Here is a lever for the main shaft of a circuit breaker. The shaft is 25 mm in diameter and turns 60°. Two of these levers, side by side, drive each pole through a pin 7.94 in diameter, parallel to the shaft and 32 mm from its axis. An insulating link swings on the pin between them.

Each lever takes up to 0.7 kN at the pin, in any direction across the shaft. Pins and levers of all three poles must line up, or the contacts won't close together. At the end of the stroke the pin is 29.4 behind the shaft's axis and 12.7 below it, inside an opening. The opening's top lies 0.5 above that axis from 30 mm back, and slopes upward in front of that. Sideways, a lever has 5.2 mm between the link's clearance and the clip on the pin. It stays in place for the breaker's life. Greased, indoors. We need 24,000 a year.

I make this a flat blank, punched from 5 mm S355 strip: 24,000 a year pay for the tool, and the steel welds well to the shaft.

The hub has a radius of 18 round a 25.1 bore, which leaves a ring of more than 5 mm for a fillet weld. Straight flanks taper to an eye of radius 9. At the end of the stroke the upper flank passes about 1.5 mm under the edge of the opening.

Loads are low. The eye's two sides give (18 − 8.1) × 5 = 49 mm², so 0.7 kN makes 14 MPa, and the pin presses with 18 MPa. The thickness leaves 0.2 mm of side play.

Welding pulls the levers slightly out of place. The blank therefore has no pin hole. The holes are drilled and reamed to 8.1 in one line afterwards, through the bushes of a jig, so all the poles move together. A punched hole would lead the reamer off that line wherever a lever has moved. The model shows the hole as reamed.

The model, in OpenSCAD:

```openscad
// Pole crank, with the shaft's axis at the origin. It is drawn pointing straight
// to the rear; at the end of the stroke it points 23.4 degrees below that.

$fn = 96;

O = [0, 0];
MAIN_D = 25;
HUB_R = 18;
HUB_BORE = MAIN_D + 0.1;
CRANK_R = 32;
CRANK_T = 5;
EYE_D = 8.1;

// A side view: the profile's x runs to the rear, its y up.
module side() {
    rotate([90, 0, 90]) children();
}

module disc(d, centre) {
    translate(centre) circle(d = d);
}

// Two eyes and the web between their tangents.
module web(p, r, q, s) {
    hull() {
        translate(p) circle(r);
        translate(q) circle(s);
    }
}

r = CRANK_R;
eye = 9;
bore = EYE_D;

side()
    linear_extrude(height = CRANK_T, center = true)
        difference() {
            web(O, HUB_R, [r, 0], eye);
            disc(HUB_BORE, O);
            disc(bore, [r, 0]);
        }
```
